Job: the pivot on the outer end of a tilting gear head in a trowelling robot. It carries the head in a bearing and brings in the torque that tilts it by ±5°; a stop catches it at 5.3°.

All distances run outward from the head's aluminium end face. That face has a 26 mm register bore and six M6 threads on a 52 mm circle. A gimbal plate starts at 16 mm and holds a 30 × 47 × 9 bearing from 16 to 25 mm. The tilt lever has a 22 mm square bore and lies from 30 to 42 mm; an M8 screw with a large washer must clamp it endwise.

The torque is 229 Nm rated and 343 Nm at the servo's current limit, in both directions. Quantity: 40 a year.

Everything sits on one axis, so this is a turned part with a milled square. The square sets the material: 229 Nm on 21.95 mm across flats gives about 105 MPa in torsion, and half as much again at the current limit. 42CrMo4 takes that reversing load.

A 25.95 mm pilot centres it in the head. The flange is 65 mm across and 8 mm thick, which leaves 2 mm between 6 mm high screw heads and the gimbal plate. Six screws clamp it. Two 6 mm dowel holes on the same circle stop it creeping under reversing torque; they are reamed together with the head once the screws are tight.

A 34 mm shoulder at 16 mm locates the bearing's inner ring on a 30.01 mm seat. The square starts at 30 mm, so the end of the round part forms a stop for the lever. It ends at 41.7 mm, 0.3 mm short of the lever's face, so the washer clamps the lever and not the shaft's end.

The model, in FreeCAD:

```python
"""Trunnion. Its axis is z and points outward; the head's end face, the brief's zero, lies at z = 58."""

import math
import FreeCAD as App
import Part
from FreeCAD import Vector

K5 = 0.01
RUN = 0.05  # running and spigot clearance, off the shaft
EDGE = 0.5  # lead-in chamfers
DOWEL = 6
CASE_BACK = 58  # the head's end face, on which the flange bears
TRUNNION_PCD, TRUNNION_FLANGE, SQUARE = 52, 8, 22
PLATE = 12
OUTER_X = 74
PIN_D = 30  # ISO 15, 6906
PIN_SHOULDER = 34
CRANK_GAP = 2
LEVER_X = OUTER_X + PLATE + CRANK_GAP
DOWN = Vector(0, 0, -1)
COARSE = {2.5: 0.45, 3: 0.5, 4: 0.7, 5: 0.8, 6: 1, 8: 1.25, 10: 1.5, 12: 1.75}
TAP_DRILL = {2.5: 2.05, 3: 2.5, 4: 3.3, 5: 4.2, 6: 5, 8: 6.8, 10: 8.5, 12: 10.2}
CLEAR = {2.5: 2.9, 3: 3.4, 4: 4.5, 5: 5.5, 6: 6.6, 8: 9}


def ring_of(pcd, count=4, first=45):
    return [(pcd / 2 * math.cos(a), pcd / 2 * math.sin(a)) for a in (math.radians(first + 360 * k / count) for k in range(count))]


def tapped(at, way, d, depth):
    """A blind tapped hole, with the full depth that the drill leaves under it."""
    drill_d, drill_depth = TAP_DRILL[d], depth + 3 * COARSE[d]
    return [Part.makeCylinder(d / 2, depth, at, way),
            Part.makeCylinder(drill_d / 2, drill_depth, at, way),
            Part.makeCone(drill_d / 2, 0, 0.3 * drill_d, at + way * drill_depth, way)]


def half_section(points):
    """The face that is revolved."""
    loop = [Vector(r, 0, z) for r, z in points]
    return Part.Face(Part.makePolygon(loop + [loop[0]]))


TRUNNION_PILOT = 26
TRUNNION_SCREWS, TRUNNION_DOWELS = ring_of(TRUNNION_PCD, 6, 0), ring_of(TRUNNION_PCD, 2, 90)  # the part's y and x; the loops below call the second one z
TRUNNION_END, TRUNNION_FACE = LEVER_X + PLATE - 0.3, CASE_BACK + TRUNNION_FLANGE

start = CASE_BACK - 3
pilot_r = (TRUNNION_PILOT - RUN) / 2
flange_r = (TRUNNION_PCD + 13) / 2
shoulder_r = PIN_SHOULDER / 2
pin_r = (PIN_D + K5) / 2
TRUNNION = half_section([
    (0, start),
    (pilot_r - EDGE, start), (pilot_r, start + EDGE), (pilot_r, CASE_BACK),
    (flange_r - EDGE, CASE_BACK), (flange_r, CASE_BACK + EDGE),
    (flange_r, TRUNNION_FACE - EDGE), (flange_r - EDGE, TRUNNION_FACE),
    (shoulder_r, TRUNNION_FACE), (shoulder_r, OUTER_X - EDGE), (shoulder_r - EDGE, OUTER_X),
    (pin_r, OUTER_X), (pin_r, TRUNNION_END - EDGE), (pin_r - EDGE, TRUNNION_END),
    (0, TRUNNION_END),
])

size, low, high = SQUARE - RUN, LEVER_X, TRUNNION_END
TRUNNION_SQUARE = Part.makeCylinder(size, high - low, Vector(0, 0, low)).cut(
    Part.makeBox(size, size, high - low, Vector(-size / 2, -size / 2, low)))
TRUNNION_HOLES = ([Part.makeCylinder(CLEAR[6] / 2, TRUNNION_FLANGE, Vector(z, y, TRUNNION_FACE), DOWN) for y, z in TRUNNION_SCREWS]
                  + tapped(Vector(0, 0, TRUNNION_END), DOWN, 8, 15))
TRUNNION_PIN_HOLES = [Part.makeCylinder(DOWEL / 2, TRUNNION_FLANGE, Vector(z, y, TRUNNION_FACE), DOWN) for y, z in TRUNNION_DOWELS]  # together with the head's

part = TRUNNION.revolve(Vector(0, 0, 0), Vector(0, 0, 1), 360)
for bore in TRUNNION_HOLES + TRUNNION_PIN_HOLES:
    part = part.cut(bore)
part = part.cut(TRUNNION_SQUARE)

result = part.removeSplitter()
Part.show(result)
```
